A mobile robot's 13 kg battery, 168 mm long and 250 mm wide, hangs low in the frame and needs something to stand on, with its underside 56 mm above the floor and its middle 50 mm behind the drive axle. The part mounts under a base plate whose lower face is at 101 mm, on four M6 threads 175 mm before and behind the axle and 110 mm either side of the centre line, and closes the plate's openings between 136 mm behind and 154 mm ahead of the axle, 154 mm to each side. Two side guides need M5 threads in its floor at 25 mm ahead and 55 mm behind, 147 mm to each side; 7 mm motor cables cross both sides at the axle, 75 mm up, and move 12 mm up and 10 mm down; jolts reach 1.5 g, and 300 are made a year.

One laser-cut blank of 3 mm S235 gives the whole tray: four sides fold up, and the front and rear ones fold out again as 24 mm flanges under the base plate. A welded box would take more hours for nothing, because the load is small. At 1.5 g the battery presses with 191 N; even if all of that bore on the middle of the 324 mm length, the flat floor alone would see about 34 MPa, against a yield of 235 MPa. The sides stiffen it only before and behind their gaps at the axle.

The tray is 48 mm deep, which puts the floor's upper face at 56 mm. Its corners stay open, with the folds ending 9 mm short, so no fold runs into the next. The long sides end 1 mm below the plate, so only the flanges seat.

Each long side has a 34 mm wide gap at the axle, over its full height, where the motor cable can move. Four 6.4 mm holes in the floor take self-clinching M5 nuts for the guides, since 3 mm of sheet holds few threads. Their edges lie only 3.8 mm from where the side folds start, and folding can pull a hole that is nearer than 6 mm out of round. So the laser cuts them at 5 mm, and they are drilled to 6.4 mm after folding.

The model, in OpenSCAD:

```openscad
// Battery well. +x is forward; the origin lies under the drive axle, on the well's underside, 53 above the floor.

$fn = 96;
eps = 0.01;

BASE_Z = 101;
FRAME_T = 3;
WALL_Y = 160;
WELL_L = 324;
WELL_BOTTOM = 53;
WELL_FLANGE = 24;
WELL_PITCH = [350, 220];
PACK_GUIDE_X = -15;
PACK_GUIDE_PITCH = [80, 294];
CLEAR_6 = 6.6;
CLINCH_5 = 6.4;  // hole for a self-clinching nut
SIDES = [1, -1];

height = BASE_Z - WELL_BOTTOM;
relief = 3 * FRAME_T;

function grid(pitch, x = 0, y = 0) =
    [for (i = SIDES, j = SIDES) [x + i * pitch.x / 2, y + j * pitch.y / 2]];

function unit(v) = v / norm(v);
function xy(p) = [p.x, p.y];
function reverse(list) = [for (i = [len(list) - 1 : -1 : 0]) list[i]];

// The outline through right-angled corners (x, y, radius).
function rounded(corners) =
    let (n = len(corners))
    [for (i = [0 : n - 1])
        let (
            p = xy(corners[i]),
            r = corners[i].z,
            u = unit(xy(corners[(i + n - 1) % n]) - p),
            v = unit(xy(corners[(i + 1) % n]) - p)
        )
        each r == 0 ? [p] :
            [for (k = [0 : $fn / 4])
                let (a = 360 * k / $fn)
                p + r * (u * (1 - sin(a)) + v * (1 - cos(a)))]];

// One face of a folded sheet: s = 1 to the left of its middle line, -1 to the right.
function face(t, line, s) =
    let (last = len(line) - 1)
    [for (k = [0 : last])
        let (
            a = k > 0 ? unit(line[k] - line[k - 1]) : [0, 0],
            b = k < last ? unit(line[k + 1] - line[k]) : [0, 0],
            w = a + b,
            turn = s * cross(a, b)
        )
        [line[k].x - s * w.y * t / 2,
         line[k].y + s * w.x * t / 2,
         turn == 0 ? 0 : turn > 0 ? t : 2 * t]];

module window(x0, x1, y0, y1, r) {
    translate([x0, y0])
        offset(r = r) offset(delta = -r)
            square([x1 - x0, y1 - y0]);
}

// The section of a sheet along its middle line: right angles, inside radius t.
module folded(t, line) {
    polygon(rounded(concat(face(t, line, -1), reverse(face(t, line, 1)))));
}

// A U of these outside sizes, its back on y = 0.
module channel(t, width, height) {
    half = (width - t) / 2;
    folded(t, [[-half, height], [-half, t / 2], [half, t / 2], [half, height]]);
}

// A hat section that stands on y = 0: half the width inside, height over all, half the width over the feet.
module hat(t, inside, height, foot) {
    leg = inside + t / 2;
    folded(t, [
        [-foot, t / 2], [-leg, t / 2], [-leg, height - t / 2],
        [leg, height - t / 2], [leg, t / 2], [foot, t / 2]
    ]);
}

// Holes down from z, through a sheet of this depth.
module holes(z, spots, d, depth) {
    for (p = spots)
        translate([p.x, p.y, z - depth - eps])
            cylinder(d = d, h = depth + 2 * eps);
}

PACK_GUIDE_SCREWS = grid(PACK_GUIDE_PITCH, PACK_GUIDE_X);

difference() {
    union() {
        translate([0, 0, height])
            rotate([-90, 0, 0])
                linear_extrude(2 * (WALL_Y - relief), center = true)
                    hat(FRAME_T, WELL_L / 2 - FRAME_T, height, WELL_L / 2 + WELL_FLANGE);
        rotate([90, 0, 90])
            linear_extrude(2 * (WELL_L / 2 - relief), center = true)
                channel(FRAME_T, 2 * WALL_Y, height - 1);
    }

    // the motor cables rise and fall here
    for (m = [0, 1])
        mirror([0, m, 0])
            translate([0, 0, -eps])
                linear_extrude(height + 2 * eps)
                    window(-20, 14, WALL_Y - relief - 1, WALL_Y + relief, 3);

    holes(FRAME_T, PACK_GUIDE_SCREWS, CLINCH_5, FRAME_T);
    holes(height, grid(WELL_PITCH), CLEAR_6, FRAME_T);
}
```
